A two-phase hybrid stepper motor makes 200 steps a turn. Its stator is a 24 mm pack of identical sheets, closed by one slightly different end sheet. Design the repeating sheet; 235,000 are needed a year.

Positions count from the motor's axis.
- The rotor is 34 across with 50 teeth, and runs with a 0.08 gap after the pack's bore is finished.
- Eight coils, alternate ones forming one phase, are wound in place with 0.6 wire by a needle that enters from the bore.
- Four M3 tie screws pass at (-15, 24.8) and every 90°.
- The end housings are 56.4 across; only the front one's flange has full square corners. Mounting screws with 8 mm heads can stand at (±23.57, ±23.57), and a driver must reach them past the pack.
- The pack must hold together for handling and winding without added parts.

Alternating flux calls for thin electrical steel, and this number calls for a progressive die. I use 0.5 mm M400-50A, so 48 sheets make 24 mm.

Each of the eight poles has six teeth at the rotor's 7.2° pitch. Poles stand 45° apart, which is 6.25 pitches, so each pole is a quarter pitch off the last; that gives the 1.8° step. Round gaps of 1.3 form the teeth.

The stems are 6 wide. Each half of the yoke carries half a pole's flux and needs 3; it has 3.6 behind the upright and level poles. Slot mouths of 1.9 let the winding needle through. The tie holes are 3.4 and leave 1.8 of iron towards the slots.

The corners step in to free the screw heads. Four half-sheared pegs, 2.5 across and 0.25 high, press into the next sheet and hold the pack together. The bore is honed to 34.16 in the finished pack. The die pierces it at 34.06, in the end sheet too, for 0.05 of stock a side. Pierced at the finished size, it would leave the hone nothing to cut: every 0.01 taken off a side would widen the 0.08 gap by as much. The round tooth gaps are centred on the finished bore.

The part in CadQuery (millimetres):

```python
"""Stator lamination."""

import math
import cadquery as cq

FRAME = 56.4  # NEMA 23
FLAT_HALF, STEP_HALF, STEP_FOOT, STEP_R = 17.5, 18.8, 21.4, 1.2  # the corners, stepped in behind the mounting holes
TIE_AT = (-15, 24.8)  # one of four, each beside a mounting hole
TIE_HOLE = 3.4
SHEET_T = 0.5
ROTOR_D, AIR_GAP, ROTOR_TEETH, TOOTH_GAP_D = 34, 0.08, 50, 1.3
STATOR_BORE = ROTOR_D + 2 * AIR_GAP  # honed in the finished pack
HONE_STOCK = 0.05  # a side, left in the pierced bore
TOOTH_ANGLE = 360 / ROTOR_TEETH
POLES = 8
POLE_TEETH = 6
STEM_W = 6
SHOE_HALF = 18.5
YOKE_HALF = 24.6
SLOT_MOUTH = 1.9
SLOT_R = 0.4
POLE_ANGLE = 360 / POLES
DIMPLE_D = 2.5
DIMPLE_H = 0.25
DIMPLE_GRIP = 0.02


def turned(point, angle):
    x, y = point
    c, s = math.cos(math.radians(angle)), math.sin(math.radians(angle))
    return x * c - y * s, x * s + y * c


TIES = [turned(TIE_AT, 90 * k) for k in range(4)]
STATOR_DIMPLES = [(-x, y) for x, y in TIES]
SLOT_ANGLES = [(k + 0.5) * POLE_ANGLE for k in range(POLES)]
STATOR_GAPS = [turned((STATOR_BORE / 2, 0), pole * POLE_ANGLE + (k - POLE_TEETH / 2) * TOOTH_ANGLE) for pole in range(POLES) for k in range(1, POLE_TEETH)]
BODY_CORNERS = [turned(p, 90 * k) for k in range(4) for p in [
    (FRAME / 2, FLAT_HALF), (FRAME / 2 - STEP_HALF + FLAT_HALF, STEP_HALF), (STEP_FOOT, STEP_HALF),
    (STEP_HALF, STEP_FOOT), (STEP_HALF, FRAME / 2 - STEP_HALF + FLAT_HALF), (FLAT_HALF, FRAME / 2)]]


def slot_corners(angle):
    """A winding slot between two poles."""
    half, side = math.radians(POLE_ANGLE / 2), STEM_W / 2
    shoe = (SHOE_HALF - side * math.sin(half)) / math.cos(half)
    wall = [turned(p, -POLE_ANGLE / 2) for p in [(shoe, side), (YOKE_HALF, side)]]
    return [turned(p, angle) for p in [*wall, (YOKE_HALF / math.cos(half), 0), *[(u, -v) for u, v in wall[::-1]]]]


def rounded(corners, radius):
    return cq.Workplane("XY").polyline(corners).close().extrude(SHEET_T).edges("|Z").fillet(radius)


def holes(points, diameter):
    return cq.Workplane("XY").pushPoints(points).circle(diameter / 2).extrude(SHEET_T)


sheet = rounded(BODY_CORNERS, STEP_R)
sheet = sheet.cut(cq.Workplane("XY").circle(STATOR_BORE / 2 - HONE_STOCK).extrude(SHEET_T))
for angle in SLOT_ANGLES:
    sheet = sheet.cut(rounded(slot_corners(angle), SLOT_R))
mouths = (
    cq.Workplane("XY")
    .polarArray(SHOE_HALF, POLE_ANGLE / 2, 360, POLES)
    .rect(2 * SLOT_MOUTH, SLOT_MOUTH)
    .extrude(SHEET_T)
)
sheet = sheet.cut(mouths)
sheet = sheet.cut(holes(STATOR_GAPS, TOOTH_GAP_D))
sheet = sheet.cut(holes(TIES, TIE_HOLE))

hollows = cq.Workplane("XY").pushPoints(STATOR_DIMPLES).circle(DIMPLE_D / 2).extrude(DIMPLE_H)
bumps = (
    cq.Workplane("XY", origin=(0, 0, SHEET_T))
    .pushPoints(STATOR_DIMPLES)
    .circle((DIMPLE_D + DIMPLE_GRIP) / 2)
    .extrude(DIMPLE_H)
)

result = sheet.cut(hollows).union(bumps)
```
